A 4.5 kg monitor, 545 mm wide and 325 mm high, has to be joined to the upright tube of a robot's neck, and this part goes between them. Measured from its centre, which lies behind the monitor's middle, the monitor has M4 threads at ±50 mm both ways (VESA 100) and a recess 30 wide, 80 high and 3 mm deep; the tube is 50 mm wide with a 2 mm wall and has two 5.5 mm holes on its centre line, 30 mm above and below, through which screws come from behind. People push the monitor's edge with up to 82 N, indoors; 40 a year.

A flat plate is enough, so it is laser cut from 5 mm steel, tapped and powder coated.

The worst push is at the monitor's side edge: 82 × 0.272 = 22 N·m, which twists the plate about the tube. The monitor's screws pass this on as 223 N on each side, 50 mm from the middle. Across the plate's middle, less its two threads, that gives 223 × 50 / 458 = 24 MPa, a tenth of what the steel bears.

So it is the thread that sets the thickness. The tube's screws turn straight into the plate, where 5 mm gives M5 about six turns, and no nuts are needed between plate and monitor. The screws' tips may stand out a little, into the monitor's recess.

The outline is 120 × 120 mm with 10 mm corners, which leaves 10 mm from the middle of each 4.5 mm monitor hole to the edge.

The model, in FreeCAD:

```python
"""Monitor plate."""

import FreeCAD as App
import Part
from FreeCAD import Vector

VESA = 100
PLATE_T = 5
NECK_BOLTS = 60
CLEAR = {3: 3.4, 4: 4.5, 5: 5.5, 6: 6.6, 8: 9}


def grid(centre, pitch):
    """The four corners of a hole pattern."""
    return [(centre[0] + s * pitch[0] / 2, centre[1] + t * pitch[1] / 2) for s in (-1, 1) for t in (-1, 1)]


MONITOR_PLATE_THREADS = [(0, s * NECK_BOLTS / 2) for s in (-1, 1)]


def holes(places, d):
    """Round cutters through the plate."""
    return [Part.makeCylinder(d / 2, PLATE_T + 2, Vector(x, y, -1)) for x, y in places]


side = VESA + 20
plate = Part.makeBox(side, side, PLATE_T, Vector(-side / 2, -side / 2, 0))
corners = [
    e for e in plate.Edges
    if abs(e.Vertexes[0].X - e.Vertexes[1].X) < 1e-6 and abs(e.Vertexes[0].Y - e.Vertexes[1].Y) < 1e-6
]
plate = plate.makeFillet(10, corners)
plate = plate.cut(holes(grid((0, 0), (VESA, VESA)), CLEAR[4]))  # VESA MIS-D 100
plate = plate.cut(holes(MONITOR_PLATE_THREADS, 5))

result = plate
Part.show(result)
```
